Twenty of these uprights a year stand at the flanks of a wooden multirotor, two on each. One holds three 3 mm decks apart and carries the aircraft on the ground. Measured from the floor, the deck undersides are at 42, 85 and 128 mm. Each deck has a notch 3.25 mm wide that takes 6.5 mm of the upright's 13 mm width. A 3 mm cover lies on the top deck, and the upright's tip should stand through it to locate it.

In the worst landing one foot takes 60 N upward and 36 N sideways, from any direction. The ground is gravel or concrete, in dry weather.

I cut it from 6 mm plywood on the laser, with the face grain along its length. Three notches 6.5 mm deep halve it into the decks, and the tip ends at 136 mm, 2 mm above the cover.

The bottom deck is the weak place, because the notch lies where the landing load bends the leg most. I widen the leg there by 3 mm, so 9.5 mm stands beside the notch. Across the thickness of a 3 mm leg, 36 N at 43.5 mm would give 110 MPa and break it, where birch plywood bears about 50 MPa along its face grain. Feet that stand further out don't excuse that, because a stone can catch this one alone. So the leg is 6 mm thick, and the same push gives 1566 / 57 = 27.5 MPa. In the leg's own plane the push, plus the small offset of the foot, gives about 19 MPa. The worst push comes aslant between the two and, with the 60 N, gives about 34 MPa.

The leg's own notches stay 3.25 mm wide, because the decks stay 3 mm thick. I ask the decks' designer to widen the notches for the side legs from 3.25 to 6.25 mm, by 1.5 mm on each side, and the cover's designer to make their slots 6.5 mm wide. Without both, the leg doesn't go in.

The foot is a 10 mm radius round, which slides over gravel better than a corner. Windows 7 mm wide lighten the two upper bays, and the lower one starts 7 mm above the bottom deck. The bars beside it bend too and need a drop test.

The model, in build123d:

```python
"""Side leg, drawn flat. y runs up the leg from the mid-plane of the middle deck, 86.5 mm above the floor; x runs from its closed edge toward its notches."""

from build123d import *

PLY = 3  # birch plywood; set to the decks' measured sheet before cutting
LEG_PLY = 6  # the leg's own sheet, thicker to bear a push across it
SLOT = PLY + 0.25  # play for glue
LEAD_IN = 0.6  # at the mouth of each notch
FOOT, TIER = 42, 43
MIDDLE = FOOT + TIER
MID = MIDDLE + PLY / 2
POST_W = 13
BAR = 3
SILL = 3.5
BODY_TIP = 5
LAP = POST_W / 2
ANKLE = -TIER - PLY / 2  # the underside of the bottom deck, from the middle plane
FOOT_R = 10
SIDE_FOOT_X = 3
FOOT_HOLE = 7
LEG_SWELL, LEG_SILL = 3, 7  # a leg is wider at the bottom deck, and its lower window ends higher


def outline(points):
    """A closed outline through (x, y) or (x, y, corner radius)."""
    area = sum(a[0] * b[1] - b[0] * a[1] for a, b in zip(points, [*points[1:], points[0]]))
    with BuildSketch() as sketch:
        Polygon(*[p[:2] for p in (points if area > 0 else points[::-1])], align=None)
        for x, y, radius in (p for p in points if len(p) > 2):
            fillet(sketch.vertices().sort_by_distance((x, y, 0))[0], radius)
    return sketch.sketch


def both_halves(points):
    """The upper half of an outline, completed by its mirror image in the x axis."""
    return [*points, *((p[0], -p[1], *p[2:]) for p in reversed(points) if p[1])]


def notch(width, depth):
    """A notch from its floor at the origin along +x, with a lead-in at its mouth."""
    half = width / 2
    return outline(both_halves([(0, half), (depth - LEAD_IN, half), (depth + LEAD_IN, half + 2 * LEAD_IN), (depth + LAP + 2, half + 2 * LEAD_IN)]))


def post_notches():
    """The three halving notches of a post, about the middle deck."""
    halving = notch(SLOT, LAP)
    with BuildSketch() as notches:
        with Locations(*[(LAP, k * TIER) for k in (-1, 0, 1)]):
            add(halving)
    return notches.sketch


def post_windows(sill=SILL):
    """The two windows of a post; sill is what stands between the lower one and the bottom deck."""
    with BuildSketch() as windows:
        for low, high in ((ANKLE + PLY + sill, -PLY / 2 - SILL), (PLY / 2 + SILL, TIER - PLY / 2 - SILL)):
            with Locations((POST_W / 2, (low + high) / 2)):
                RectangleRounded(POST_W - 2 * BAR, high - low, 2)
    return windows.sketch


def leg_plan(tip, foot_x, ankle_w):
    """A post that runs on below the bottom deck, ankle_w wide from its closed edge, to a round foot."""
    head, sole = TIER + PLY / 2 + tip, FOOT_R - MID
    post = outline([(0, head, 1), (0, -PLY / 2), (-LEG_SWELL, ANKLE + PLY + LEG_SILL), (-LEG_SWELL, ANKLE), (POST_W, ANKLE), (POST_W, head, 1)])
    shank = outline([(-LEG_SWELL, ANKLE), (foot_x - FOOT_R + 0.5, sole), (foot_x + FOOT_R - 2.5, sole), (ankle_w, ANKLE)])
    notches, windows = post_notches(), post_windows(LEG_SILL)
    with BuildSketch() as plan:
        add([post, shank])
        with Locations((foot_x, sole)):
            Circle(FOOT_R)
            Circle(FOOT_HOLE / 2, mode=Mode.SUBTRACT)
        add([notches, windows], mode=Mode.SUBTRACT)
    return plan.sketch


plan = leg_plan(BODY_TIP, SIDE_FOOT_X, POST_W)
with BuildPart() as leg:
    extrude(plan, amount=LEG_PLY)

result = leg.part
```
